The test head of a hardness tester ends in a round shell, open at the bottom. Please close it with a lid that also carries the nose piece.

Take the shell's lower end as zero. The shell is 170 mm outside and 160 inside, with three 5.5 mm holes 6 mm above its end, at 30, 150 and 270°. Its upper end sits on a spigot 159.5 mm across. The nose bolts on from below: its flange, 95 mm across, seats 12 mm below zero, its pilot is 59.94 mm across and 9 long, and it has four holes for M5 screws on a 78 mm circle, at 45° and every 90° on.

A sprung sleeve with a 54 mm flange moves through the middle. It has 0.5 mm of room all round in the nose, so the lid must centre the nose better than that. The sleeve slides on a stem under the load cell, which only M6 screws in 6.6 mm holes hold in place. The test force doesn't pass here; the spring pushes with less than 50 N. Grinding dust settles on everything. Ten a year.

This lid has to centre, close and hold, with hardly any load. I turn it from S235 bar, because the bore and the spigot that centre the nose can then be cut from the same side. It is painted, but not on the spigot or in the bore.

The disc is 170 mm across, flush with the shell, and 12 mm thick, which gives the nose's four M5 screws a full 12 mm of thread. A 60 mm bore takes the nose's pilot and lets the sleeve's 54 mm flange through.

A spigot 12 mm high and 159.8 mm across enters the shell, and can sit 0.1 mm off centre. The nose's pilot adds 0.03 and the shell's own seat above 0.25, so the nose is 0.38 mm off at worst. With a spigot of 159.5 mm, like the one above, it could stand 0.53 mm off and rub on the sleeve, which has 0.5. A coat of paint would fill most of the 0.1 mm, so I ask the shell's designer to leave the lowest 12 mm of its bore bare too.

The 0.38 leaves 0.12 for the sleeve's own guide. That isn't enough by itself: the load cell can sit 0.3 off in its screw holes, and the sleeve has 0.03 on its stem. So I ask the head's designer to have the cell set true to the head body within 0.05, with a dial gauge on the stem, before its screws are tightened. The sum is then 0.46 of the 0.5, which is close, so try the sleeve by hand once the nose is on. The spigot is opened to 124 mm inside. The ring that remains is 17.9 mm thick, enough for three radial M5 threads 10 mm deep, so the lid comes off from outside. A 4 mm chamfer breaks the lower rim.

The model, in CadQuery:

```python
"""Head lid. z = 0 is its underside, 12 mm below the shell's lower end; z points up."""

import math
import cadquery as cq

HOUSING_D = 170
HOUSING_WALL = 5
HOUSING_BORE = HOUSING_D - 2 * HOUSING_WALL
LID_T = 12
SHELL_SPIGOT = 12
SHELL_ANGLES = (30, 150, 270)
SPIGOT_D = HOUSING_BORE - 0.2  # centres the nose within the sleeve's room; no paint here or in the bore
NOSE_D = 60
NOSE_PCD = 78
PITCH = {3: 0.5, 4: 0.7, 5: 0.8, 6: 1, 8: 1.25, 10: 1.5, 12: 1.75, 16: 2, 20: 2.5}
CORE = {3: 2.5, 4: 3.3, 5: 4.2, 6: 5, 8: 6.8, 10: 8.5, 12: 10.2, 16: 14, 20: 17.5}
DRILL_POINT = 1 / math.tan(math.radians(59))


def tapped_hole(r, z, m, depth):
    """The cutter of a tapped hole that runs from (r, 0, z) towards the axis."""
    core = CORE[m] / 2
    drilled = depth + 3 * PITCH[m]
    return (
        cq.Workplane("XZ", origin=(r, 0, z))
        .polyline([
            (0, 0),
            (0, m / 2),
            (-depth, m / 2),
            (-depth, core),
            (-drilled, core),
            (-drilled - core * DRILL_POINT, 0),
        ])
        .close()
        .revolve(360, (0, 0, 0), (1, 0, 0))
    )


h = LID_T + SHELL_SPIGOT
edge = 0.5
nose_r, housing_r, spigot_r, recess_r = NOSE_D / 2, HOUSING_D / 2, SPIGOT_D / 2, 124 / 2

lid = (
    cq.Workplane("XZ")
    .polyline([
        (nose_r, edge), (nose_r + edge, 0),
        (housing_r - 4, 0), (housing_r, 4),
        (housing_r, LID_T - edge), (housing_r - edge, LID_T),
        (spigot_r, LID_T),
        (spigot_r, h - 1), (spigot_r - 1, h),
        (recess_r + edge, h), (recess_r, h - edge),
        (recess_r, LID_T),
        (nose_r + edge, LID_T), (nose_r, LID_T - edge),
    ])
    .close()
    .revolve(360, (0, 0, 0), (0, 1, 0))
)

lid = lid.cut(
    cq.Workplane("XY").polarArray(NOSE_PCD / 2, 45, 360, 4).circle(5 / 2).extrude(LID_T)
)

shell_hole = tapped_hole(spigot_r, h - SHELL_SPIGOT / 2, 5, 10)
for angle in SHELL_ANGLES:
    lid = lid.cut(shell_hole.rotate((0, 0, 0), (0, 0, 1), angle))

result = lid
```
